The user's tooling bolts to this moving table of a linear axis. Datum: runner block seat at z = 0, rail centreline, mid-length; mm.
- Two runner blocks, 103 long and 100 wide, at x = ±86.5; M8 threads, 8 deep, at ±25 × ±38 from each centre.
- Tooling: M6 under 9 H7 bores, 4 × 2 on a 40 grid; M8 at x = ±50 and ±85, y = ±45.
- A drive housing bolts to the front face at z = 6: M6 at x = ±15 and ±74, 8 m6 dowels at ±35. It passes on stopping forces of 4.5 kN.
- Load: 15,000 N downward, at the middle of the top.
- Fixed stops stand from y = −54.5 forward; the rail's bed lies at z = −35.
- Indoor air; 400 a year.

The table must stay flat between two blocks 173 mm apart and keep its centring bores true through many tooling changes. I mill it from C45 and nickel plate it. Aluminium of equal stiffness would be 1.44 times as thick. Steel costs moving mass, which I accept.

The plate is 280 × 106 × 16.5 mm. With the full load at mid-span, bending is 15,000 × 173 / 4 over 106 × 16.5² / 6, or 135 MPa, well inside the steel's yield.

The front face lies at y = −53, 1.5 mm short of the stops. A 24 mm skirt behind is the blocks' reference edge. The front skirt stands 0.3 mm off them, so the blocks are located from one side only.

The counterbores are 8.1 mm deep, so the 8 mm high screw heads stay below the tooling face. The dowel holes are 16 mm deep and hold the dowels by a press fit.

The model, in CadQuery:

```python
"""Slide. The seat of the runner blocks lies on z = 0."""

import math
import cadquery as cq

PITCH = {2: 0.4, 3: 0.5, 4: 0.7, 5: 0.8, 6: 1, 8: 1.25, 10: 1.5}  # ISO 261 coarse
CLEAR = {2: 2.4, 3: 3.4, 4: 4.5, 6: 6.6, 8: 9}  # ISO 273 medium
SINK = {2: 4.2, 4: 8, 6: 11, 8: 15}  # counterbores for ISO 4762 heads
CENTRING_D, CENTRING_DEPTH = 9, 2.1  # H7, for 9 mm centring sleeves
LEAD_IN = 0.5
BARREL_TOP = 105
GUIDE_H = 35
BLOCK_X = 86.5
BLOCK_W = 100
BLOCK_HOLES = [(sx * 25, sy * 38) for sx in (-1, 1) for sy in (-1, 1)]
SLIDE_L, SLIDE_W, SLIDE_T = 280, 106, 16.5  # it passes the stop sleeves with 1.5 to spare
SLIDE_Z = BARREL_TOP + GUIDE_H
FRONT_SKIRT, BACK_SKIRT = 10.5, 24
SKIRT_PLAY = 0.3  # at the front; the back skirt is the runner blocks' reference edge
SLIDE_SINK = 8.1
GRID = 40
GRID_HOLES = [((i - 1.5) * GRID, s * GRID / 2) for i in range(4) for s in (-1, 1)]
LOAD_HOLES = [(sx * x, sy * 45) for x in (50, 85) for sx in (-1, 1) for sy in (-1, 1)]
SLIDE_SCREWS = [(s * BLOCK_X + x, y) for s in (-1, 1) for x, y in BLOCK_HOLES]
GRID_THREAD, LOAD_THREAD = 11, 11
JOIN_Z, JOIN_SCREWS, JOIN_DOWELS = 146, (-74, -15, 15, 74), (-35, 35)  # driver to slide
JOIN_THREAD = 11.5
DOWEL_DEPTH = 16
DOWEL_SEAT = 7.98


def turned(*points):
    """A solid of revolution about z from (radius, z) points."""
    return cq.Workplane("XZ").polyline(points).close().revolve(360, (0, 0, 0), (0, 1, 0)).val()


def drilled(d, depth, mouth=0):
    """A blind hole toward -z with the drill's point, and a lead-in if asked for."""
    lip = [(d / 2 + mouth, 0), (d / 2, -mouth)] if mouth else [(d / 2, 0)]
    return turned((0, 0), *lip, (d / 2, -depth), (0, -depth - d / 2 / math.tan(math.radians(59))))


def tap_drill(d):
    return math.ceil(round((d - PITCH[d]) * 10, 3)) / 10


def drill_depth(depth, pitch):
    return depth + 1.6 * pitch


def tapped(d, depth, pitch=None, core=None):
    """A blind thread toward -z with its tapping hole."""
    pitch, core = pitch or PITCH[d], core or tap_drill(d)
    floor = drill_depth(depth, pitch)
    return turned((0, 0), (d / 2, 0), (d / 2, -depth), (core / 2, -depth), (core / 2, -floor), (0, -floor - core / 2 / math.tan(math.radians(59))))


def cut_each(body, points, tool):
    """Cut the tool from the body at each point of its workplane."""
    return body.pushPoints(points).eachpoint(lambda loc: tool.moved(loc), True, combine="cut")


half, front, back = SLIDE_W / 2, -BLOCK_W / 2 - SKIRT_PLAY, BLOCK_W / 2
slide = (
    cq.Workplane("YZ")
    .polyline([(-half, SLIDE_T), (-half, -FRONT_SKIRT), (front, -FRONT_SKIRT), (front, 0), (back, 0), (back, -BACK_SKIRT), (half, -BACK_SKIRT), (half, SLIDE_T)])
    .close()
    .extrude(SLIDE_L / 2, both=True)
    .faces(">Z")
    .edges()
    .chamfer(LEAD_IN)
)

slide = (
    slide.copyWorkplane(cq.Workplane("XY", origin=(0, 0, SLIDE_T)))
    .pushPoints(SLIDE_SCREWS)
    .cboreHole(CLEAR[8], SINK[8], SLIDE_SINK, SLIDE_T)
    .pushPoints(GRID_HOLES)
    .hole(CENTRING_D, CENTRING_DEPTH)
)
slide = cut_each(slide, GRID_HOLES, tapped(6, GRID_THREAD))
slide = cut_each(slide, LOAD_HOLES, tapped(8, LOAD_THREAD))

slide = slide.copyWorkplane(cq.Workplane("XZ", origin=(0, -half, JOIN_Z - SLIDE_Z)))
slide = cut_each(slide, [(x, 0) for x in JOIN_SCREWS], tapped(6, JOIN_THREAD))
slide = cut_each(slide, [(x, 0) for x in JOIN_DOWELS], drilled(DOWEL_SEAT, DOWEL_DEPTH, LEAD_IN))

result = slide
```
